The tyre of a warehouse carrier's drive wheel has to grip sealed concrete and outlast solid rubber.

- Wheel centre: steel, 180 mm in diameter, with a rim 40 wide. The rim has two grooves, 5 mm wide and 1 deep, centred 15 and 31 mm from the outer face.
- The axle runs 100 mm above the floor.
- Load 1.7 kN at most; torque up to 87 N·m, both ways.
- The vehicle turns on the spot, which scrubs the tyre sideways.
- The body's skin starts 3 mm outside the rim's outer face, so the tyre may not pass that face.
- 240 a year. The owner swaps complete wheels and sends worn ones back.

Axle height fixes the outside at 200 mm, which leaves 10 mm of tyre. I mould polyurethane (TPU) straight onto the primed steel, with the wheel centre as the insert in the tool. No separate ring has to be stretched on, and there is no fit to work loose.

The bond is lightly loaded. Peak torque gives 87/0.09 = 970 N at the rim, spread over π × 180 × 40 = 22,600 mm², or 0.04 MPa. The material also flows into both grooves, and these two ribs hold it against the sideways scrub of a turn on the spot.

The tread uses the full 40 mm width and stops level with the rim on both sides, so it stays clear of the skin. Its running face is flat, with 3 mm radii at the edges, which would otherwise be sharp corners for the scrub to tear.

CAD program (CadQuery, mm):

```python
"""Tread. z points outward along the axle; the rim's outer face, from which the brief measures, is at z = 8."""

import cadquery as cq

WHEEL_D = 200
HUB_D = 180
HUB_BACK = -32
TREAD_FACE = 8
TREAD_KEYS, TREAD_KEY = (-23, -7), (5, 1)  # grooves in the rim that key the tread

KEY_GROOVES = [(z - TREAD_KEY[0] / 2, z + TREAD_KEY[0] / 2) for z in TREAD_KEYS]
HUB_RIM = [(HUB_D / 2 - depth, z) for z0, z1 in KEY_GROOVES for depth, z in ((0, z0), (TREAD_KEY[1], z0), (TREAD_KEY[1], z1), (0, z1))]

tread = (
    cq.Workplane("XZ")
    .polyline([
        (HUB_D / 2, HUB_BACK),
        (WHEEL_D / 2, HUB_BACK),
        (WHEEL_D / 2, TREAD_FACE),
        (HUB_D / 2, TREAD_FACE),
        *HUB_RIM[::-1],
    ])
    .close()
    .revolve(360, (0, 0, 0), (0, 1, 0))
    .faces("<Z or >Z")
    .edges(cq.selectors.RadiusNthSelector(-1))
    .fillet(3)
)

result = tread
```
